Top half of the control box on a site robot. The operator presses its buttons standing, often with gloves, in rain.

Datum: centre of the top face; x along the box.
- Closes a lower half of 140 × 66 mm with 6 mm corners and 3 mm walls, on a foam gasket of the same outline.
- M4 screws come up from below at x = ±56, y = ±23, into melted-in inserts 6 mm long.
- Three push buttons with 12 mm threads at x = -38, -12 and 14; nuts 18 mm across flats.
- One stop button with a 16 mm thread at x = 45; its flange is 22 mm across and its nut 24 mm across flats.
- The stop button may be struck with 200 N.
- The lower half and gasket give 19 mm of inner height; the stop button reaches 28 mm below the top face.
- 30 a year.

At 30 a year a mould can't pay, and the lid needs bosses, walls and four panel holes in one piece, so it is printed from PA12 powder. It is a tray, 20 mm high with 3 mm walls. With the lower half's 19 mm that leaves 36 mm under the top, enough for the stop button.

The blow on the stop button sets the top's thickness. Taken as a strip 50 mm wide, resting on walls 60 mm apart, it sees 100 N × 19 mm at the button's flange. At 3 mm that is 1,900 / 75 = 25 MPa, against about 45 for PA12.

The corner bosses are 12 mm wide and merge into the long walls, which stiffens them and widens the gasket's land round the screws. Their 5 mm holes are 9 mm deep, with room below the inserts. Panel holes are 0.4 mm over the threads. The outer top edge is rounded to 1.5 mm.

The part in CadQuery (millimetres):

```python
"""Head lid."""

import math
import cadquery as cq

HEAD_W = 140
HEAD_D = 66
HEAD_R = 6
HEAD_WALL = 3
HEAD_LID_H = 20
HEAD_BOSS = 12
HEAD_SCREWS = [(x, y) for x in (-56, 56) for y in (-23, 23)]
BUTTON_X = (-38, -12, 14)
STOP_X = 45


def head_shell(height):
    """The head's floor and wall, with a boss in each corner."""
    cavity = (
        cq.Workplane("XY", origin=(0, 0, HEAD_WALL))
        .rect(HEAD_W - 2 * HEAD_WALL, HEAD_D - 2 * HEAD_WALL)
        .extrude(height - HEAD_WALL)
        .edges("|Z")
        .fillet(HEAD_R - HEAD_WALL)
    )
    bosses = (
        cq.Workplane("XY", origin=(0, 0, HEAD_WALL))
        .pushPoints([(x, y + math.copysign(1.5, y)) for x, y in HEAD_SCREWS])
        .slot2D(HEAD_BOSS + 3, HEAD_BOSS, 90)
        .extrude(height - HEAD_WALL)
    )
    return (
        cq.Workplane("XY")
        .rect(HEAD_W, HEAD_D)
        .extrude(height)
        .edges("|Z")
        .fillet(HEAD_R)
        .faces("<Z")
        .edges()
        .fillet(1.5)
        .cut(cavity)
        .union(bosses)
    )


def make_head_lid():
    """Lies on its top face; the buttons are 12 mm and the stop button 16 mm panel sizes."""
    return (
        head_shell(HEAD_LID_H)
        .faces(">Z")
        .workplane(origin=(0, 0, HEAD_LID_H))
        .pushPoints(HEAD_SCREWS)
        .hole(2 * 2.5, 9)
        .pushPoints([(x, 0) for x in BUTTON_X])
        .hole(2 * 6.2)
        .pushPoints([(STOP_X, 0)])
        .hole(2 * 8.2)
    )


result = make_head_lid()
```
